A robot's latching cam pulls sideways on this pin with up to 8 kN, where it crosses a 16 mm slot in an aluminium block. Measured from the middle of the slot, its reamed 10 mm seat ends on one side in a 118° drill cone that has narrowed to 6 mm at 20 mm, and on the other side it is open for fitting, with solid support as far as 23 mm. A 4 mm spring pin, square to the seat, has its axis 14 mm from the middle on the open side and 6 mm off the seat's axis, and must hold the pin in place; a worn pin has to be drawn out from the open side, and 300 are needed a year for dry indoor use.

Bending and wear under the cam decide the material: stainless 420, turned, hardened right through and ground to 9.98 mm. The pin is 40 mm long, so it reaches 20 mm each side of the slot's middle.

The spring pin would overlap a plain pin by 1 mm. A groove of 7.9 mm diameter and 5 mm width lets it pass and locks the pin endways. The groove leaves a 3.5 mm land next to the slot. With support only at the middle of such lands, 8 kN bends the pin to 8,000 × 19.5 / 4 / 97.6 mm³ = 400 MPa, against a yield of about 1,300.

The nose is a 118° cone down to 6 mm. It stops on the seat's drill cone and brings the groove under the spring pin without measuring. An M4 thread, 6 mm deep in the other end, takes a screw to pull the pin out.

The model, in FreeCAD:

```python
"""Latch pin."""

import FreeCAD as App
import Part
from FreeCAD import Vector
from math import radians, sqrt, tan

LEAD_IN = 0.5
DRILL_POINT = 140
JIG_POINT = 118
LATCH_D = 10
LATCH_LENGTH = 40
LATCH_PLAY = 0.02
LATCH_NOSE_D = 6  # the pin's conical nose stops on the floor of its blind seat, with the groove under the keeper
LATCH_GROOVE_D, LATCH_GROOVE_WIDTH, LATCH_GROOVE_R = 7.9, 5, 1
PULLER_THREAD_DEPTH, PULLER_DRILL_DEPTH = 6, 8.5  # M4 in the outer end, to draw a worn pin
KEEPER_SIDE = 14
M4 = (4, 0.7, 3.3)


def point_length(d, point=DRILL_POINT):
    return d / 2 / tan(radians(point / 2))


def half_section(*points):
    """A section through (radius, height) points, to be revolved about z."""
    corners = [Vector(x, 0, z) for x, z in points]
    return Part.Face(Part.makePolygon(corners + corners[:1]))


def revolve(section):
    return section.revolve(Vector(0, 0, 0), Vector(0, 0, 1), 360)


def sink(shape, mouths, *flank):
    """Revolves a hole's flank and cuts it at each mouth."""
    cutter = revolve(half_section((0, flank[0][1]), *flank))
    return shape.cut([cutter.translated(mouth) for mouth in mouths])


def tap(shape, mouths, size, depth, drilled):
    """Blind tapped holes."""
    major, _, core = size
    return sink(shape, mouths, (major / 2, 0), (major / 2, -depth), (core / 2, -depth), (core / 2, -drilled),
                (0, -drilled - point_length(core)))


r, end = (LATCH_D - LATCH_PLAY) / 2, LATCH_LENGTH / 2
cone = point_length(2 * (r - LEAD_IN) - LATCH_NOSE_D, JIG_POINT)
section = half_section((0, -end), (LATCH_NOSE_D / 2, -end), (r - LEAD_IN, cone - end), (r, cone + LEAD_IN - end),
                       (r, end - LEAD_IN), (r - LEAD_IN, end), (0, end))
pin = revolve(section)

# Groove for the keeper
inner, outer = LATCH_GROOVE_D / 2, LATCH_GROOVE_D / 2 + LATCH_D
low, high = KEEPER_SIDE - LATCH_GROOVE_WIDTH / 2, KEEPER_SIDE + LATCH_GROOVE_WIDTH / 2
fillet = LATCH_GROOVE_R
mid = fillet * (1 - sqrt(0.5))
a, b = Vector(outer, 0, low), Vector(inner + fillet, 0, low)
c, d = Vector(inner, 0, low + fillet), Vector(inner, 0, high - fillet)
e, f = Vector(inner + fillet, 0, high), Vector(outer, 0, high)
groove = Part.Wire([
    Part.LineSegment(a, b).toShape(),
    Part.Arc(b, Vector(inner + mid, 0, low + mid), c).toShape(),
    Part.LineSegment(c, d).toShape(),
    Part.Arc(d, Vector(inner + mid, 0, high - mid), e).toShape(),
    Part.LineSegment(e, f).toShape(),
    Part.LineSegment(f, a).toShape(),
])
pin = pin.cut(revolve(Part.Face(groove)))
pin = tap(pin, [Vector(0, 0, LATCH_LENGTH / 2)], M4, PULLER_THREAD_DEPTH, PULLER_DRILL_DEPTH)

result = pin
Part.show(result)
```
